Inside a fuse tube, this part joins a replaceable fuse cartridge to the spring that snatches it upward when it melts. It also carries the current.

z = 0 is the face that meets the cartridge.

1. Cartridge: an M4 stud, 6.5 mm long, entering from below; changed by hand after each fault.
2. Liner: 9.5 mm bore, ending at z = 56. Above it the tube's bore is 13.2 mm and widens.
3. During loading the cartridge is drawn 3 mm past its seat, and no further.
4. Spring: 1.7 mm wire with an end loop, 9.2 mm inside, pulling upward with 80 N near z = 63.
5. A copper cable of 2.5 mm² runs up inside the spring and is soldered on.
6. Current 20 A; stroke up to 77 mm.
7. Yearly need: 20,000.

The loading stop sets the layout. A collar, 12.5 mm across and 2 mm thick, has its underside at z = 59. It meets the liner 3 mm after the cartridge has reached its seat. The same collar guides the rod in the wider bore above.

Below it the rod is 7.94 mm round, free in the 9.5 mm liner. At 49 mm² it carries 20 A easily. The lower end has an M4 thread 8 mm deep, longer than the stud, so the faces meet before the thread bottoms.

A 5 mm spigot on top fits inside the spring. Its 2.6 mm cross hole takes the loop, and a blind hole in the end takes the soldered cable. Across the loop hole 7.2 mm² remain: 80 / 7.2 = 11 MPa and 2.8 A/mm².

Brass C260 heads well. At 20,000 a year, heading the collar wastes far less metal than turning the whole rod from 12.5 mm bar. The holes and thread are then cut.

The part in CadQuery (millimetres):

```python
"""Rod."""

import cadquery as cq

ROD_BAR = 7.94
ROD_L = 61
SPIGOT_D = 5
SPIGOT_L = 12
LOOP_HOLE = 2.6
LOOP_Z = 2.3
ROD_COLLAR = (12.5, 2)  # guides the rod in the tube, and meets the liner when the cartridge is drawn 3 past its seat
ROD_PROFILE = [(ROD_BAR / 2, 0), (ROD_BAR / 2, ROD_L - ROD_COLLAR[1]), (ROD_COLLAR[0] / 2, ROD_L - ROD_COLLAR[1]), (ROD_COLLAR[0] / 2, ROD_L)]
CABLE_BORE = 2.5
CABLE_GRIP = 6


def spun(corners):
    """A body of revolution about z from corners (r, z)."""
    return cq.Workplane("XZ").polyline(corners).close().revolve(360, (0, 0, 0), (0, 1, 0))


def spigot():
    """The cable is soldered into its end; the spring's loop goes through the cross hole"""
    body = spun([(0, 0), (SPIGOT_D / 2, 0), (SPIGOT_D / 2, SPIGOT_L), (CABLE_BORE / 2, SPIGOT_L), (CABLE_BORE / 2, SPIGOT_L - CABLE_GRIP), (0, SPIGOT_L - CABLE_GRIP - 0.3 * CABLE_BORE)])
    loop_hole = cq.Workplane("YZ").center(0, LOOP_Z).circle(LOOP_HOLE / 2).extrude(SPIGOT_D, both=True)
    return body.cut(loop_hole)


# M4 for the cartridge; the knurl outside it isn't drawn
rod = spun([(0, 11), (1.65, 10), (1.65, 8), (2, 8), (2, 0), *ROD_PROFILE, (0, ROD_L)])

result = rod.union(spigot().translate((0, 0, ROD_L)))
```
